Six of these go into every vehicle, 1,200 a year. One stands on either side of each suspension arm, and the two hold the pin on which it rocks by 2 degrees. The pin's axis is 35 above a machined land at least 66 wide. The pin turns in a flanged bronze bush, 32 outside, with 16.5 of its length behind the flange, pressed in from the arm's side. The flange is 39 across and bears on your inner face. The pin's circlip groove starts 18.5 from that face. From below come two M8 screws at 18 either side of the axis, reaching 12 above the land, and a 6 mm dowel between them reaching 7 above it; all three lie 9 from the inner face. The arm pushes the pin upward, and not evenly: one seat of a pair may be pulled off its land with up to 3.6 kN. Indoors, some damp from floor cleaning.

The load tries to lift the seat, so the screws matter more than the body. Each M8 takes 1.8 kN, and its thread is 17 deep for the 12 of screw. Beside the bore, (60 − 32) × 18 = 504 mm² carries 3.6 kN at about 7 MPa.

What counts is position. The block is milled from S235 plate: both faces to 18 thick, the 32 bore, and the foot 35 below it. At 18 it holds the bush's 16.5 fully and leaves 0.5 to the circlip groove, so the stack doesn't depend on rolled plate.

The foot is 60 wide, inside the 66 land, which lets the screws stand 36 apart, with their holes clear of the bore. The top is a plain R30 about the pin. The dowel hole is blind, 9 deep, and ends 10 below the bore. A 0.5 chamfer leads the bush in. Zinc plating keeps off the damp.

The part in CadQuery (millimetres):

```python
"""Pivot seat. Origin on the pivot, y up; the bush goes in at z = 0."""

import cadquery as cq

PLATE = 6
FLOOR_Z = 26
BEARER_T = 15
FACING = 2
FLOOR_TOP = FLOOR_Z + PLATE
BEARER_TOP = FLOOR_TOP + BEARER_T
SEAT_Z = BEARER_TOP - FACING
WHEEL_D = 160
AXLE_Z = WHEEL_D / 2
PIVOT_BUSH_OD = 32
SEAT_W = 60
SEAT_T = 18
SEAT_SCREWS = 36
SEAT_DOWEL_D = 6
SEAT_DOWEL_DEPTH = 9
SLIP = 0.03
LEAD_IN = 0.5
PITCH = {3: 0.5, 4: 0.7, 5: 0.8, 6: 1, 8: 1.25, 10: 1.5}
TAP_DRILL = {3: 2.5, 4: 3.3, 5: 4.2, 6: 5, 8: 6.8, 10: 8.5}
SEAT_TAP = 17
SIDES = (-1, 1)


def drilled_depth(size, depth):
    return depth + 2 * PITCH[size]


def blind_thread(size, depth):
    """A tapped hole with its drill's run-out and point."""
    drill = TAP_DRILL[size]
    end = drilled_depth(size, depth)
    return (
        cq.Workplane("XY")
        .polyline([
            (0, 0),
            (size / 2, 0),
            (size / 2, depth),
            (drill / 2, depth),
            (drill / 2, end),
            (0, end + 0.3 * drill),
        ])
        .close()
        .revolve(360, (0, 0), (0, 1))
    )


SEAT_H = AXLE_Z - SEAT_Z

seat = (
    cq.Workplane("XY")
    .moveTo(-SEAT_W / 2, -SEAT_H)
    .lineTo(SEAT_W / 2, -SEAT_H)
    .lineTo(SEAT_W / 2, 0)
    .threePointArc((0, SEAT_W / 2), (-SEAT_W / 2, 0))
    .close()
    .moveTo(0, 0)
    .circle(PIVOT_BUSH_OD / 2)
    .extrude(-SEAT_T)
    .faces(">Z")
    .edges(cq.selectors.RadiusNthSelector(0))
    .chamfer(LEAD_IN)
)
for k in SIDES:
    seat = seat.cut(blind_thread(8, SEAT_TAP).translate((k * SEAT_SCREWS / 2, -SEAT_H, -SEAT_T / 2)))

foot = cq.Workplane("XZ", origin=(0, -SEAT_H, -SEAT_T / 2))
seat = (
    seat.copyWorkplane(foot)
    .pushPoints([(0, 0)])
    .cskHole(SEAT_DOWEL_D + SLIP, SEAT_DOWEL_D + 2 * LEAD_IN, 90, SEAT_DOWEL_DEPTH)
)

result = seat
```
